Closes a gimbal's tilt electronics, carries the camera tray's bearing and joins the arm. Datum: tilt axis; x up, y rearward, camera toward -z (mm).
- Board, z=-3.2: radius 10.25 plus box to y=22.5. M1.6 screws (-8.1,8.1), (8.1,8.1), (-8.1,20.3); Ø2 dowels (3.4,-7.6), (8.1,20.3), to z=-5.2.
- On it: sensor 12×11×2.1, centred; ribbon sockets 6×3.2×1 at (-1.5,18.7), exit +y, and turned 90° at (-6.3,13.2), exit -x.
- Tray: bearing 8×12×3.5, z=-12 to -8.5, 64 N; Ø9.4 spigot; Ø4 shaft; ear at z=-18.9. Stop lug: radii 2.5–3.6, 70° wide, to z=-6.1, centre free from 142° to -40°.
- A 4.5 wide ribbon enters at 70° and coils round the spigot.
- Arm slot: x=-3.5 to 1.5, y to 21.8, floor z=-10. M1.6 screws: along x at y=10.9, z=-8.4; along z at (-0.9,18.2).
- 20,000 yearly, dry use.

Three jobs meet here, and one casting keeps the bearing true to the dowels. I die-cast A380, parted at the board's rim, and bore the bearing's seat with the cover held on its dowel holes. The seat is 11.99 mm for a pressed 12 mm ring.

The hub is 17.5 mm outside and 15 mm inside, which leaves 2.8 mm round the spigot for the ribbon to coil and relax. Its slot is open at the end, so the ribbon enters sideways, already wound. The hub stops 0.4 mm short of the tray's ear.

An arc of 256° is cut through the hub's floor for the 70° lug. That frees 186°, so the stop comes 2° past each end of travel.

The rail for the arm is 4.8 mm wide and 3.3 mm high, with screws in two directions. Inside, two bosses are cut flat to clear the sensor and a ribbon socket. The nominal gap is 0.45 mm, and draft takes some of it.

Without draft, the rail's sides and the walls of the lug's arc would drag in the die. Both have 1°: the rail narrows by 0.06 mm a side toward the arm slot's floor, and the arc widens by 0.03 mm a side toward the board, so the stop stays where it is. The rail's upper side, x=1.5, is clamped flat against the arm, and with draft it would touch only at its root. It is therefore cast 0.2 mm proud from y=9.7 outward, and milled straight to x=1.5 in the set-up that bores the bearing's seat, with a 1.5 mm cutter that just passes the hub. Nearer the hub it stays as cast, and stands 0.2 mm back so that it can't hold the arm off.

The model, in CadQuery:

```python
"""Tilt cover, in the tilt motor's frame: z = 0 is the face that the motor is screwed to, on the tilt axis; x points up and y to the rear."""

import math

import cadquery as cq

TILT_Y = -33.5
TILT_POSE = 52
TILT_DOWN = 130
TILT_TRAVEL = TILT_POSE + TILT_DOWN
DRAFT = 1.5
CORE_DRAFT = 3
WALL = 1.2
CAST_R, FLOOR_R, EDGE_R = 0.9, 0.5, 0.4
M16 = 1.6
M16_CLEAR = 1.8
M16_HEAD = 2.8
HUB_BEARING = (8, 12, 3.5)
FIT = 0.01  # the seat is this much smaller than the pressed ring
LEAD_IN = 0.3
HOUSING_T = 2.2
BOARD_T = 1
BOARD_Z = -HOUSING_T - BOARD_T
COVER_T, COVER_ROOM = 3.5, 2.4
COVER_Z = BOARD_Z - COVER_T
COVER_SINK, SINK_D = 0.4, 3  # the cover screws' heads lie this far under the face
BOSS_D = 3.8
PART_ROOM = 0.45  # two bosses of the tilt cover have a flat, this far from the angle sensor and the ribbon's socket
DOWEL_D = 2
DOWEL_Z = -5.2
DOWEL_PLAY = 0.02
DOWEL_ROOM = 0.7
POT_SIZE = (12, 11, 2.1)
SOCKET_SIZE = (6, 3.2, 1)  # flip-lock, 8 ways at 0.5
NOTCH_W, NOTCH_DEEP = 5.2, 1
TILT_FACE_X = -36.5
TILT_R = 10.25
TILT_BOX_TO = 22.5
TILT_SCREWS = [(-8.1, 8.1), (8.1, 8.1), (-8.1, 20.3)]
TILT_DOWELS = [(3.4, -7.6), (8.1, 20.3)]
TILT_SOCKET_IN, TILT_SOCKET_OUT = (-1.5, 18.7), (-6.3, 13.2)
HUB_D, HUB_BORE, HUB_END, HUB_FLOOR = 17.5, 15, -18.5, -7.5
HUB_SEAT_Z, HUB_SEAT_CORE = HUB_FLOOR - 1, 11.4  # the bearing's shoulder stands 1 mm from the hub's floor
HUB_BEARING_Z = HUB_SEAT_Z - HUB_BEARING[2]
HUB_LEDGE_Z = HUB_BEARING_Z - 0.4
HUB_SLOT, HUB_SLOT_LEN, HUB_SLOT_ANGLE = 2, 5.6, 70
RAIL_H, RAIL_TOP, RAIL_LOW, RAIL_END = 3.3, 1.5, -3.3, 20.7
RAIL_SEAT_Y, RAIL_STOCK = 9.7, 0.2  # from this y outward the rail's upper side is cast this much proud and milled flat; nearer the hub it stands as far back
TOP_SCREW = (-28.1, -22.6)  # x, y in the arm's frame, where the tilt axis lies at y = TILT_Y and the motor's face at x = TILT_FACE_X
SIDE_SCREW = (-15.3, -0.9)  # y, z in the arm's frame
RAIL_SCREWS = [(TOP_SCREW[1] - TILT_Y, TILT_FACE_X - TOP_SCREW[0]), (SIDE_SCREW[1], SIDE_SCREW[0] - TILT_Y)]  # in the motor's frame: (y, z) and (x, y)
TILT_BACK = 90 + TILT_POSE  # where the tray's back points, in the motor's frame
LUG_R = (2.5, 3.6)
LUG_ANGLE = 70


def patch(x0, x1, y0, y1, radius=0):
    """A rectangle between its sides, with round corners."""
    middle = cq.Workplane("XY").center((x0 + x1) / 2, (y0 + y1) / 2)
    outline = middle.rect(abs(x1 - x0) - 2 * radius, abs(y1 - y0) - 2 * radius)
    if radius:
        outline = outline.offset2D(radius)
    return outline.val()


def round_end(body, start, end, radius):
    if radius:
        body = body.faces(">Z" if end > start else "<Z").edges().fillet(radius)
    return body


def drafted(outline, start, end, angle, radius=0):
    """The outline, full size at height start, narrowing on its way to height end, where its edges may be round."""
    prism = cq.Solid.extrudeLinear(outline, [], cq.Vector(0, 0, end - start), angle)
    return round_end(cq.Workplane(obj=prism.translate(cq.Vector(0, 0, start))), start, end, radius)


def drafted_disc(diameter, start, end, angle, radius=0):
    """The same for a disc on the tilt axis."""
    height = abs(end - start)
    end_r = diameter / 2 - height * math.tan(math.radians(angle))
    cone = cq.Solid.makeCone(diameter / 2, end_r, height, cq.Vector(0, 0, start), cq.Vector(0, 0, end - start))
    return round_end(cq.Workplane(obj=cone), start, end, radius)


def tilt_outline(inset=0):
    r, top = TILT_R - inset, TILT_BOX_TO - inset
    return (
        cq.Workplane("XY")
        .moveTo(-r, 0)
        .threePointArc((0, -r), (r, 0))
        .lineTo(r, top - 1)
        .tangentArcPoint((r - 1, top), relative=False)
        .lineTo(1 - r, top)
        .tangentArcPoint((-r, top - 1), relative=False)
        .close()
        .val()
    )


def room(outline, bosses, free):
    """What is hollow inside an outline: the bosses stay, except on what is kept free, and the corners are round."""
    discs = [
        cq.Face.makeFromWires(cq.Wire.makeCircle(BOSS_D / 2, cq.Vector(x, y, 0), cq.Vector(0, 0, 1)))
        for x, y in bosses
    ]
    hollow = cq.Face.makeFromWires(outline).cut(*discs)
    corners = max(hollow.Faces(), key=lambda face: face.Area()).outerWire().offset2D(-CAST_R)[0].offset2D(CAST_R)[0]
    hollow = cq.Face.makeFromWires(corners).fuse(*[cq.Face.makeFromWires(wire) for wire in free]).clean()
    return max(hollow.Faces(), key=lambda face: face.Area()).outerWire()


def cover_notches():
    # Ways for the ribbons through a rim
    x, y = TILT_SOCKET_IN[0], TILT_SOCKET_OUT[1]
    half_w, half_t = NOTCH_W / 2, 1.5 * WALL
    return [
        drafted(outline, BOARD_Z, BOARD_Z - NOTCH_DEEP, CORE_DRAFT)
        for outline in (
            patch(x - half_w, x + half_w, TILT_BOX_TO - half_t, TILT_BOX_TO + half_t),
            patch(-TILT_R - half_t, -TILT_R + half_t, y - half_w, y + half_w),
        )
    ]


def lug_arc():
    # the tray's lug runs in this arc and stops at its ends
    start = TILT_BACK - TILT_TRAVEL - LUG_ANGLE / 2 - 2
    end = TILT_BACK + LUG_ANGLE / 2 + 2
    stop = [(TILT_R * math.cos(math.radians(a)), TILT_R * math.sin(math.radians(a))) for a in (end, start)]
    wedge = cq.Workplane("XY").polyline([(0, 0)] + stop).close().val()
    # the negative angle widens it toward the board
    return (
        drafted_disc(2 * (LUG_R[1] + 0.5), HUB_FLOOR, BOARD_Z, -1)
        .cut(drafted(wedge, HUB_FLOOR, BOARD_Z, 1))
        .union(drafted_disc(2 * (LUG_R[0] - 0.1), HUB_FLOOR, BOARD_Z, -1))
    )


def tilt_cover_casting():
    """The cover over the tilt board, with the hub, which holds the tray's bearing and the ribbon's coil, and the rail that the arm is screwed to."""
    pot_x, pot_y = POT_SIZE[0] / 2 + PART_ROOM, POT_SIZE[1] / 2 + PART_ROOM
    (x, y), half = TILT_SOCKET_OUT, SOCKET_SIZE[0] / 2 + PART_ROOM
    parts = [
        patch(-pot_x, pot_x, -pot_y, pot_y, CAST_R),
        patch(WALL - TILT_R, x + CAST_R, y - half, y + half, CAST_R),
    ]

    cover = drafted(tilt_outline(), BOARD_Z, COVER_Z, DRAFT).faces("<Z").edges().chamfer(0.4)
    cover = cover.union(drafted_disc(HUB_D, COVER_Z, HUB_END, 1.2, LEAD_IN))
    cover = (
        cover.edges("%CIRCLE")
        .filter(lambda e: abs(e.Center().z - COVER_Z) < 0.01 and abs(e.radius() - HUB_D / 2) < 0.01)
        .fillet(EDGE_R)
    )
    for rail in (
        patch(RAIL_LOW, RAIL_TOP - RAIL_STOCK, HUB_BORE / 2, RAIL_END),
        patch(RAIL_LOW, RAIL_TOP + RAIL_STOCK, RAIL_SEAT_Y, RAIL_END),
    ):
        cover = cover.union(drafted(rail, COVER_Z, COVER_Z - RAIL_H, 1))

    cover = cover.cut(drafted_disc(HUB_BORE, HUB_END, HUB_LEDGE_Z, CORE_DRAFT, FLOOR_R))
    cover = cover.cut(drafted_disc(HUB_SEAT_CORE, HUB_LEDGE_Z, HUB_FLOOR, CORE_DRAFT, FLOOR_R))
    # the bearing's lead-in
    lead_in = cq.Solid.makeCone(
        HUB_BEARING[1] / 2 + LEAD_IN, HUB_BEARING[1] / 2 - 2 * LEAD_IN, 3 * LEAD_IN, cq.Vector(0, 0, HUB_LEDGE_Z)
    )
    cover = cover.cut(cq.Workplane(obj=lead_in))

    hollow = room(tilt_outline(WALL), TILT_SCREWS + TILT_DOWELS, parts)
    cover = cover.cut(drafted(hollow, BOARD_Z, BOARD_Z - COVER_ROOM, CORE_DRAFT, FLOOR_R))
    cover = cover.cut(lug_arc())
    slot = patch(HUB_BORE / 2 - 1.5, HUB_D / 2 + 1, -HUB_SLOT / 2 - 0.1, HUB_SLOT / 2 + 0.1)
    cover = cover.cut(
        drafted(slot, HUB_END, HUB_END + HUB_SLOT_LEN, 1).rotate((0, 0, 0), (0, 0, 1), HUB_SLOT_ANGLE)
    )
    for notch in cover_notches():
        cover = cover.cut(notch)
    return cover


def screw_hole():
    recess = COVER_SINK - (SINK_D - M16_HEAD) / 2
    return (
        cq.Workplane("XZ")
        .polyline(
            [
                (0, 0),
                (SINK_D / 2, 0),
                (SINK_D / 2, recess),
                (M16_CLEAR / 2, recess + (SINK_D - M16_CLEAR) / 2),
                (M16_CLEAR / 2, COVER_T),
                (0, COVER_T),
            ]
        )
        .close()
        .revolve(360, (0, 0, 0), (0, 1, 0))
    )


cover = tilt_cover_casting()
for x, y in TILT_SCREWS:
    cover = cover.cut(screw_hole().translate((x, y, COVER_Z)))
cover = cover.cut(
    cq.Workplane("XY", origin=(0, 0, BOARD_Z))
    .pushPoints(TILT_DOWELS)
    .circle((DOWEL_D + DOWEL_PLAY) / 2)
    .extrude(-(BOARD_Z - DOWEL_Z + DOWEL_ROOM))
)
cover = cover.cut(
    cq.Workplane("XY", origin=(0, 0, HUB_LEDGE_Z))
    .circle((HUB_BEARING[1] - FIT) / 2)
    .extrude(HUB_SEAT_Z - HUB_LEDGE_Z)
)
# The rail's upper side is milled flat for the arm
cover = cover.cut(
    cq.Workplane("XY", origin=(RAIL_TOP, RAIL_SEAT_Y - 0.2, COVER_Z - RAIL_H - 1))
    .box(1, RAIL_END + 1 - (RAIL_SEAT_Y - 0.2), RAIL_H + 1, centered=False)
)
cover = cover.cut(
    cq.Workplane("YZ", origin=(RAIL_LOW, 0, 0))
    .moveTo(*RAIL_SCREWS[0])
    .circle(M16 / 2)
    .extrude(RAIL_TOP - RAIL_LOW)
)
cover = cover.cut(
    cq.Workplane("XY", origin=(0, 0, COVER_Z - RAIL_H))
    .moveTo(*RAIL_SCREWS[1])
    .circle(M16 / 2)
    .extrude(RAIL_H + COVER_T)
)

result = cover
```
